Rain must not enter the battery compartment of an outdoor robot when its lid is shut by hand.

All places are in mm back from the box's front face, on its centre line.
- The opening is 172 wide and 82 long, with 4 mm corners, centred at 133.
- The lid is flat over the area from 46 to 190, and 102 to each side.
- An M4 thumb screw at 72 goes through lid and top, and draws the lid down. Water can follow it.
- Round that screw lies a washer, 20 in diameter, which stops the lid 2 mm above the top.
- At the back, the lid's bent edge hooks on two screw heads in the box's rear wall, at 196 and 60 to each side. They keep it from rising above those 2 mm.
- The battery must pass the opening freely.
- The seal has to close under finger force, and again after many battery changes.

Yearly need: 100.

Finger force has to close a long seal, so I choose soft foam, cut from flat sheet. It is 3 mm thick. The washer stops the lid at 2, and the two screw heads hold its back edge at the same height. The foam is thus squeezed by a third, however hard the screw is turned.

The frame follows the opening exactly and is 8 mm wide all round, 188 x 98 mm outside. Nothing stands into the battery's way.

The screw is a second leak, since it passes through both lid and top. A ring of foam surrounds it, from radius 10.5 to 18, which leaves 0.5 mm round the washer. The ring reaches back to 90 mm and the frame begins at 84, so they merge. One piece seals both places against water from under the lid, and the ring cannot be forgotten or misplaced. The screw's bare collar, 8 in diameter, covers the lid's 5.5 mm hole by only 1.25 mm all round, metal on metal. Rain that creeps under it lands inside the ring and follows the thread into the box, which the gasket can't prevent. I therefore ask the screw's designer for two washers under the collar. The lower one is rubber, 12 in diameter and 1 thick, with a bore of 3.5 that sits tight on the thread. The upper one is steel, also 12 in diameter and 1 thick, and presses the rubber flat on the lid. They take 2 mm of the screw's 20 mm thread. The 18 mm left are enough, since lid, gap, top, the plate under it and the nut take 3 + 2 + 2 + 3 + 2 = 12. Without these washers the lid must not be used in rain.

The part in build123d (millimetres):

```python
"""Hatch gasket."""

from build123d import *

KNOB_Y = 72
HATCH_SEAL_W, HATCH_SEAL_FREE, HATCH_STOP = 8, 3, (10.5, 20)  # foam squeezed by a third, down to a washer
OPENING, OPENING_Y = (172, 82), 133

with BuildPart() as frame:
    with BuildSketch():
        with Locations((0, OPENING_Y)):
            RectangleRounded(OPENING[0] + 2 * HATCH_SEAL_W, OPENING[1] + 2 * HATCH_SEAL_W, 4 + HATCH_SEAL_W)
            RectangleRounded(*OPENING, 4, mode=Mode.SUBTRACT)
        with Locations((0, KNOB_Y)):
            Circle(HATCH_STOP[1] / 2 + HATCH_SEAL_W)
            Circle(HATCH_STOP[1] / 2 + 0.5, mode=Mode.SUBTRACT)
    extrude(amount=HATCH_SEAL_FREE)

result = frame.part
```
